- Closes the front of a servo motor's flange around the turning shaft, ahead of the front bearing.
- Datum is the mounting face; depths run to the rear.
- The flange offers a 107 mm recess with its floor at 7, then a 74 mm bore.
- The shaft has a 44.9 mm land and turns at up to 3000 rpm. Its shoulder is at −3, and a wide hub resting on it must clear the cover.
- A circlip turns with the shaft from depth 10.25, reaching radius 27.8.
- Four M5 cap screws on a 94 circle at 45° pass through to clamp the bearing. Heads are 8.5 × 5 on 1.6 mm lock washers.
- Users may add a 45 × 62 × 7 oil seal.
- Coolant splash; 12,000 a year.

The hub sets the front limit: the cover's face lies at −2, 1 mm behind the shaft shoulder. Counterbores down to depth 4.6 bring the screw heads flush with that face and leave 2.4 mm under the washers.

At 12,000 a year the cover is die-cast in A380. The ring would be 9 mm thick if solid, so eight pockets 4.5 deep even out the wall between the screw bosses and four ribs.

Only the fits, the rear faces and the screw holes are machined. A 73.92 mm spigot centres the cover in the 74 bore, and the 62 mm seal seat is turned to depth 8. The rim stays as cast, with about 0.8 mm of air to the recess. The spigot ends at 9.5, which leaves 0.75 to the circlip, and the 46 mm hole clears the shaft by 0.55 all round.

The part in CadQuery (millimetres):

```python
"""Bearing cover."""

import cadquery as cq

STOCK = 0.6  # left on die castings where they are machined
CLEAR = {3: 3.4, 4: 4.5, 5: 5.5, 8: 9}  # clearance holes
COVER_R = 52.7
COVER_FRONT = -2
COVER_BACK = 7
COVER_STEP_R, SEAL_R, SEAL_DEEP, COVER_HOLE_R = 38.5, 31, 8, 23  # seat for a 45 x 62 oil seal, left empty
LIP_R, COVER_END = 37, 9.5
POCKET_IN, POCKET_OUT, POCKET_DEEP, POCKET_RIB, POCKET_BOSS = 40.7, 49.7, 4.5, 7, 18
EJECTOR_D, EJECTOR_H, EJECTOR_ANGLE = 4.5, 0.2, 19  # the pad of an ejector pin in each pocket
RETAINER_SCREW_R, RETAINER_SINK_D, RETAINER_SINK = 47, 9.5, 4.6  # depth
SPIGOT_PLAY = 0.04

r = LIP_R - SPIGOT_PLAY
step_r = COVER_STEP_R - 0.3
# the drafted rim, where the back is machined
back_r = COVER_R + 0.1 - 0.3 * STOCK / (COVER_BACK + STOCK - COVER_FRONT)

cover = (
    cq.Workplane("XZ")
    .polyline([
        (COVER_STEP_R + 0.2, COVER_FRONT), (COVER_R - 0.2, COVER_FRONT), (back_r, COVER_BACK), (r, COVER_BACK),
        (r, COVER_END - 0.5), (r - 0.5, COVER_END), (COVER_HOLE_R, COVER_END), (COVER_HOLE_R, SEAL_DEEP),
        (SEAL_R, SEAL_DEEP), (SEAL_R, 1), (SEAL_R + 1, 0), (step_r, 0),
    ])
    .close()
    .revolve(360, (0, 0, 0), (0, 1, 0))
    .edges("%CIRCLE").filter(lambda e: abs(e.radius() - step_r) < 0.01).fillet(0.8)
    .faces("<Z").edges(cq.selectors.RadiusNthSelector(0)).fillet(0.6)
    .faces("<Z").edges(cq.selectors.RadiusNthSelector(-1)).fillet(0.8)
)

pockets = cq.Sketch().circle(POCKET_OUT).circle(POCKET_IN, mode="s")
for angle, width in ((0, POCKET_RIB), (90, POCKET_RIB), (45, POCKET_BOSS), (135, POCKET_BOSS)):
    pockets = pockets.rect(2 * COVER_R, width, angle=angle, mode="s")
pockets = pockets.reset().vertices().fillet(2).reset()

cores = (
    cq.Workplane("XY", origin=(0, 0, COVER_FRONT))
    .placeSketch(pockets)
    .extrude(POCKET_DEEP, taper=6)
    .faces(">Z").edges().fillet(1.2)
)
cover = cover.cut(cores)

pad = cq.Solid.makeCone(EJECTOR_D / 2 - EJECTOR_H, EJECTOR_D / 2, EJECTOR_H)
for way in (1, -1):
    pads = (
        cq.Workplane("XY", origin=(0, 0, COVER_FRONT + POCKET_DEEP - EJECTOR_H))
        .polarArray((POCKET_IN + POCKET_OUT) / 2, way * EJECTOR_ANGLE, 360, 4)
        .eachpoint(lambda loc: pad.moved(loc), useLocalCoordinates=True)
    )
    cover = cover.union(pads)

result = (
    cover.faces("<Z").workplane(origin=(0, 0, COVER_FRONT))
    .polarArray(RETAINER_SCREW_R, 45, 360, 4)
    .cboreHole(CLEAR[5], RETAINER_SINK_D, RETAINER_SINK - COVER_FRONT)
)
```
